A 55 g quadcopter stands on four of these, one under each motor, and each also has to hold its motor up against a fixed stop so that it cannot rattle. Taking the ground as zero, the motor cup's flat underside is 3.0 mm up and 8.8 mm across, its floor is 1.1 mm thick with a 4.0 mm hole on the motor's axis, and the motor's end lies at 6.0 mm, with two wires leaving it 2.2 mm off the axis. A hand pressing on the aircraft puts up to 6.2 N on one foot; it must push in from below without glue or tools, and 800,000 are used a year.

Grip on a table, a push-in fastening and a spring under the motor all point to rubber, so one pressed natural-rubber part does the three jobs.

The pad is 3 mm high and tapers from 8.2 mm at the cup to 7.2 mm at the sole. At 6.2 N the sole's flat carries about 0.2 MPa. A 4 mm stem fills the hole, and a 5 mm barb catches 0.5 mm all round above the floor.

Past the barb the stem narrows to 3.2 mm, which stays inside the motor's wires, and ends at 6.25 mm. The motor squeezes it by 0.25 mm over the 2.15 mm above the floor, about 12%, which takes up the tolerance in length. A 1.6 mm bore from the top lets the barb fold inward, both through the hole and out of the mould.

The model, in CadQuery:

```python
"""Foot. A pad whose barbed stem pops through the floor of a motor cup and bears on the motor."""

import cadquery as cq

WALL = 1.1
FOOT_HEIGHT = 3
FOOT_HOLE_D = 4
MOTOR_Z = 6
FOOT_D, SOLE_D = 8.2, 7.2
BARB_D, BARB_H, FOOT_CORE_D = 5, 0.8, 1.6  # the foot's hollow stem
FOOT_NOSE_D, FOOT_SQUEEZE = 3.2, 0.25  # its end holds the motor up against its fixed stop, without end play

stem, barb, core, floor, end = FOOT_HOLE_D / 2, BARB_D / 2, FOOT_CORE_D / 2, FOOT_HEIGHT + WALL, MOTOR_Z + FOOT_SQUEEZE

result = (
    cq.Workplane("XZ")
    .polyline([(0, 0), (SOLE_D / 2, 0), (FOOT_D / 2, FOOT_HEIGHT), (stem, FOOT_HEIGHT), (stem, floor), (barb, floor), (barb, floor + 0.25), (stem - 0.2, floor + BARB_H),
               (FOOT_NOSE_D / 2, end), (core, end), (core - 0.05, 2.2), (0, 2.2)])
    .close()
    .revolve(360, (0, 0), (0, 1))
    .faces("<Z").edges().fillet(0.5)
)
```
